In a gimbal joint this part does two jobs: it holds the bearings on the shaft, and it carries the magnet that tells the electronics the joint's angle. Heights are from the outer face of the upper bearing.

- Shaft end: M12 x 0.5, hollow, ending at 1.5 mm. Leads pass through it, so the bore must stay open.
- The bearing's inner ring is 13.8 mm outside. Its outer ring stands still at the same height.
- Ring magnet: 20 x 14 x 1.2 mm, magnetised across its diameter and read from the side by a chip. This part must not short its field.
- A circuit board lies at 1.9 mm.
- Tightening torque 0.4 N m, from above, with the shaft held.
- The joint must come apart again for repair.
- Quantity: 2,400 a year.

Steel would draw the magnet's field through itself, so the nut is brass. C360 also cuts a clean fine thread. It is turned from bar and slotted.

The height is 1.5 mm, three turns of thread, and ends flush with the shaft, 0.4 mm under the board. At 0.4 N m the clamp force is about 0.4 / (0.2 x 0.012) = 170 N, which three turns carry easily.

The lowest 0.3 mm is a collar of 13.2 mm. It presses on the inner ring only, and lifts the magnet 0.3 mm clear of the outer ring that stands still. Above it the body is 13.96 mm across, which leaves a glue gap in the magnet's 14 mm bore, and its 1.2 mm height matches the magnet.

There is no room for a hexagon, so a slot 1.2 mm wide and 0.5 mm deep across the top takes a peg spanner.

Nothing in the nut's shape stops it from working loose under the drone's vibration, and in the yaw joint the camera hangs from it. Its thread therefore takes a little low-strength threadlocker. This goes into the nut's upper turns, so that the shaft pushes it away from the bearing as the nut is screwed down. The spanner can break that loose again for repair.

CAD program (build123d, mm):

```python
"""Shaft nut."""

from math import hypot
from build123d import *

GLUE_GAP = 0.04
BEARING_BORE_R = 6
INNER_SHOULDER_R = 6.6
NUT_R, NUT_H, NUT_COLLAR, NUT_SLOT_W, NUT_SLOT_DEPTH = 7, 1.5, 0.3, 1.2, 0.5  # M12 x 0.5, 0.4 N m, low-strength threadlocker in the upper turns
HIGH = (Align.CENTER, Align.CENTER, Align.MAX)
NUT = [(BEARING_BORE_R, 0), (INNER_SHOULDER_R, 0), (INNER_SHOULDER_R, NUT_COLLAR), (NUT_R - GLUE_GAP / 2, NUT_COLLAR), (NUT_R - GLUE_GAP / 2, NUT_H), (BEARING_BORE_R, NUT_H)]


def corners(profile):
    """The profile with its chamfers cut: (r, z, radius of the arc that ends here, or 0)."""
    out = []
    for k, (r, z, *more) in enumerate(profile):
        cut, arc = (*more, 0, 0)[:2]
        for other in (profile[k - 1], profile[(k + 1) % len(profile)]) if cut else ():
            run = hypot(other[0] - r, other[1] - z)
            out.append((r + (other[0] - r) * cut / run, z + (other[1] - z) * cut / run, 0))
        if not cut:
            out.append((r, z, arc))
    return out


def half_section(profile, plane=Plane.XZ):
    points = corners(profile)
    with BuildSketch(plane) as section:
        with BuildLine():
            for a, b in zip(points, points[1:] + points[:1]):
                RadiusArc(a[:2], b[:2], -b[2]) if b[2] else Line(a[:2], b[:2])
        make_face()
    return section.sketch


with BuildPart() as nut:  # turned by a peg spanner, with the magnet bonded on
    revolve(half_section(NUT), Axis.Z)
    with Locations((0, 0, NUT_H)):
        Box(3 * NUT_R, NUT_SLOT_W, NUT_SLOT_DEPTH, align=HIGH, mode=Mode.SUBTRACT)

result = nut.part
```
